- Takes a servo motor's power plug through the housing's top wall. 200 V, 8.5 A peak, 100 °C, IP55; 20,000 a year.
- Datum: height h above the shaft axis, on the window's centreline; x across, y to the motor's front.
- Window: 19.4 x 6.2 mm, R2.5, straight from h 34.3 to 40; the socket enters from inside and stays flush. A 1 mm rubber cord seals at h 34.8.
- Plug: its nose enters a mouth of 16.6 x 4.2 mm with play, is keyed at its +x end and reaches h 36.2; two latches at x ±5.4, h 38, on the front side.
- Six brass pins at 2.7 mm pitch, 1 mm across, collar 1.8 mm, ending 5 mm below the plug's nose; the fourth, earth, stands 0.6 mm ahead. Leads of 1 and 1.2 mm leave downward.
- At least 2.5 mm of creepage between pins.
- M2 threads at x ±12.5, h 26.8, on faces at y -3.9.
- Winding resin at y 2.3, up to h 33.1; bearing boss up to h 17.6.

The leads are crimped into the pins first, and the resin is moulded round both. It reaches down to h 29, at least 2 mm past the crimps, so no live metal lies bare inside the motor. PBT-GF30 V0 stands the heat and doesn't feed a flame.

Two pins are 1.7 mm apart at the floor. A pocket 0.6 mm deep between them lengthens the surface path to 1.7 + 2 x 0.6 = 2.9 mm.

The nose has 0.1 mm of play in the window. The floor of its cord groove lies 0.8 mm from the window's wall, which squeezes the 1 mm cord by a fifth. The groove lies below the mouth's floor, so it doesn't thin the mouth's 0.9 mm walls. The latch windows open above the cord and don't break the seal.

Arms carry two ears down to the M2 threads. The ears are wider than the window, so a pull on the cable can't draw the socket out. A half-round rib in the mouth keys the plug.

The model, in CadQuery:

```python
"""Power socket. z = 0 is the floor of the mouth, and y points to the motor's front."""

import cadquery as cq

DRAFT = 1
CLEAR = {2: 2.4, 2.5: 2.9, 3: 3.4}  # clearance holes by thread
RING_GROOVE_W = 1.3
RING_GROOVE_DEEP = 0.8
SPOT_Z = 54.4
BOBBIN_DRAFT = 0.5
POWER_Z, POWER_PINS, POWER_PITCH = 50.5, 6, 2.7
POWER_MOUTH, POWER_WINDOW, WINDOW_R, POWER_PLAY = (16.6, 4.2), (19.4, 6.2), 2.5, 0.1
POWER_TOP, POWER_FLOOR, POWER_GASKET, POWER_NECK, POWER_FOOT = 39.9, 36.2, 34.8, 33.3, 29  # heights h above the shaft axis
POWER_BODY, EAR_AT, EAR_D = (16.6, 3.6), (12.5, 26.8), 5.4
CREEP_POCKET = (1, 2.6, 0.6)  # between two pins, makes 2.9 mm of creepage
LATCH_WINDOW, LATCH_X, LATCH_HEIGHT = (2.4, 1.2), 5.4, 38  # take the plug's two latches
EARTH_PIN, EARTH_AHEAD = 3, 0.6  # the earth pin makes first and breaks last
POWER_PIN = (1, 2.9, 1.8, -1.7, -2.2, 1.5, -5)
POWER_LEAD_D = 1.2
BRAKE_LEAD_D = 1


def rounded_rect(width, length, radius):
    return cq.Sketch().rect(width, length).vertices().fillet(radius)


def window(inset=0):
    width, length = POWER_WINDOW
    return rounded_rect(width - 2 * inset, length - 2 * inset, WINDOW_R - inset)


POWER_PIN_X = [(k - (POWER_PINS - 1) / 2) * POWER_PITCH for k in range(POWER_PINS)]  # U, V, W, earth, brake +, brake -
POWER_PIN_SPOTS = [(x, 0, EARTH_AHEAD * (k == EARTH_PIN)) for k, x in enumerate(POWER_PIN_X)]


def wired_pin(sizes, lead_d, length=4):
    """A pin with the start of its lead, as it lies in the mould."""
    d, tip, collar, high, low, barrel, end = sizes
    profile = [(0, end - length), (lead_d / 2, end - length), (lead_d / 2, end), (barrel / 2, end), (barrel / 2, low), (collar / 2, low),
               (collar / 2, high), (d / 2, high), (d / 2, tip - 0.4 * d), (d / 4, tip), (0, tip)]
    return cq.Workplane("XZ").polyline(profile).close().revolve(360, (0, 0, 0), (0, 1, 0))


def power_contacts():
    return [wired_pin(POWER_PIN, POWER_LEAD_D if k <= EARTH_PIN else BRAKE_LEAD_D).translate(spot) for k, spot in enumerate(POWER_PIN_SPOTS)]


def power_mouth():
    deep = POWER_TOP - POWER_FLOOR
    plane = cq.Workplane("XY", origin=(0, 0, deep))
    mouth = plane.placeSketch(rounded_rect(*POWER_MOUTH, 0.8)).extrude(-deep, taper=BOBBIN_DRAFT)
    key = plane.center(POWER_MOUTH[0] / 2, 0).circle(0.5).extrude(-deep, taper=-BOBBIN_DRAFT)  # keys the plug
    # The upper half of each box lies in the mouth
    width, length, depth = CREEP_POCKET
    pockets = cq.Workplane("XY").rarray(POWER_PITCH, 1, POWER_PINS - 1, 1).box(width, length, 2 * depth)
    return mouth.cut(key).union(pockets)


top, gasket, neck, foot, latch, ear = (h - POWER_FLOOR for h in (POWER_TOP, POWER_GASKET, POWER_NECK, POWER_FOOT, LATCH_HEIGHT, EAR_AT[1]))
ears, root, flank = [(side * EAR_AT[0], ear) for side in (-1, 1)], POWER_BODY[0] / 2 - 0.4, 0.35 * EAR_D

# Nose, with the gasket's groove
socket = cq.Workplane("XY", origin=(0, 0, neck)).placeSketch(window(RING_GROOVE_DEEP)).extrude(top - neck)
for start, end in ((gasket + RING_GROOVE_W / 2, top), (neck, gasket - RING_GROOVE_W / 2)):
    socket = socket.union(cq.Workplane("XY", origin=(0, 0, start)).placeSketch(window(POWER_PLAY)).extrude(end - start))

# Body, arms and ears
socket = socket.union(cq.Workplane("XY", origin=(0, 0, foot)).placeSketch(rounded_rect(*POWER_BODY, 0.5)).extrude(neck - foot))
for side in (-1, 1):
    arm = [(root, foot), (EAR_AT[0] - flank, ear - flank), (EAR_AT[0] + flank, ear + flank), (root, neck - 1)]
    socket = socket.union(cq.Workplane("XZ").polyline([(side * x, z) for x, z in arm]).close().extrude(POWER_BODY[1] / 2))
socket = socket.union(cq.Workplane("XZ").pushPoints(ears).circle(EAR_D / 2).extrude(SPOT_Z - POWER_Z, taper=DRAFT))
socket = socket.cut(cq.Workplane("XZ").pushPoints(ears).circle(CLEAR[2] / 2 - 0.1).extrude(SPOT_Z - POWER_Z, taper=-DRAFT))

socket = socket.cut(power_mouth())
socket = socket.cut(
    cq.Workplane("XY", origin=(0, 0, latch))
    .pushPoints([(-LATCH_X, 0), (LATCH_X, 0)])
    .box(LATCH_WINDOW[0], POWER_WINDOW[1], LATCH_WINDOW[1], centered=(True, False, True))
)
for contact in power_contacts():
    socket = socket.cut(contact)

result = socket
```
